A vacuum oven's valve, gauge and vent sit on one brass bar above the cabinet. Design the stand that carries the bar and passes hand loads into the cabinet roof.

Datum: the axis of the upright vacuum pipe, at the roof's surface.

- The bar's flat underside is 46 mm above the roof. It takes two M5 screws from below, 35 mm left and right of the axis.
- The pipe is 18 mm across up to 37.5 mm, then a 13.8 mm plug that enters the bar.
- The roof has four M4 threads, 77 mm left and 107 mm right of the axis, 28 mm in front and behind.
- The pipe may stand up to 3 mm off its true place. The bar must follow it without side load.
- Worst load: 100 N backward on the valve's wheel, 73 mm right and 106 mm up.
- 200 a year.

The stand must be stiff, yet find its own place over the pipe. It is folded from one piece of laser-cut 2 mm DC01: a flat top, four walls and a 30 mm foot turned outward at each end. The walls make a box 152 x 90 mm, and the 100 N load pulls up to 95 N on each front roof screw.

The feet have 10 mm holes for M4 screws, which give 3 mm of movement each way; wide washers cover them. The fitter plugs the bar over the pipe first, then tightens the feet where they lie. The top has 5.5 mm holes for the bar's screws and an 18 mm hole round the 13.8 mm plug, so the hot pipe doesn't touch. The feet are folded before the walls, and the piece is powder coated.

The model, in build123d:

```python
"""Plinth, drawn upside down: z runs down from the top's upper face to the roof at z = 46.

x runs right and y toward the user, from the box's middle, 15 mm right of the pipe's axis.
PLINTH_X and AXIS_X place the box's middle and the pipe across the cabinet.
"""

from math import cos, radians, sin
from build123d import *

PLINTH_X, PLINTH_W, PLINTH_H = -75, 152, 46
PLINTH_L, PLINTH_T, PLINTH_FOOT, PLINTH_HOLE = 90, 2, 30, 10
PLINTH_SCREWS = [(s * (PLINTH_W / 2 + 16), e * 28) for s in (-1, 1) for e in (-1, 1)]
AXIS_X = -90
RISER_D = 18
BAR_SCREWS = [(-35, 0), (35, 0)]


def rod(d, z0, z1, mode=Mode.ADD):
    with Locations((0, 0, (z0 + z1) / 2)):
        Cylinder(d / 2, abs(z1 - z0), mode=mode)


def bore(d, z0, z1):
    rod(d, z0, z1, Mode.SUBTRACT)


def slab(w, h, z0, z1, mode=Mode.ADD):
    with Locations((0, 0, (z0 + z1) / 2)):
        Box(w, h, abs(z1 - z0), mode=mode)


def lip(length, height, t, angle=90):
    """A flange bent up at a radius of t from a floor that ends at x = 0."""
    with BuildPart() as bent:
        with BuildSketch(Plane.YZ):
            Rectangle(length, t, align=(Align.CENTER, Align.MIN))
        revolve(axis=Axis((0, 0, 2 * t), (0, -1, 0)), revolution_arc=angle)
        leg = (height - 2 * t + t * cos(radians(angle))) / sin(radians(angle))
        with Locations(Pos(0, 0, 2 * t) * Rot(0, -angle, 0) * Pos(leg / 2, 0, -1.5 * t)):
            Box(leg, length, t)
    return bent.part


t, w, l = PLINTH_T, PLINTH_W - 4 * PLINTH_T, PLINTH_L - 4 * PLINTH_T
side, end = lip(w, PLINTH_H, t), lip(l, PLINTH_H - 2 * t, t)
foot = Plane((t, 0, PLINTH_H - 2 * t), (0, 0, 1), (1, 0, 0)) * lip(l, PLINTH_FOOT + t, t)
with BuildPart() as plinth:
    slab(w, l, 0, t)
    with PolarLocations(l / 2, 2, 90):
        add(side)
    with PolarLocations(w / 2, 2):
        add([end, foot])
    with Locations(PLINTH_SCREWS):
        bore(PLINTH_HOLE, 0, PLINTH_H)
    with Locations((AXIS_X - PLINTH_X, 0)):
        bore(RISER_D, 0, t)
        with Locations(BAR_SCREWS):
            bore(5.5, 0, t)

result = plinth.part
```
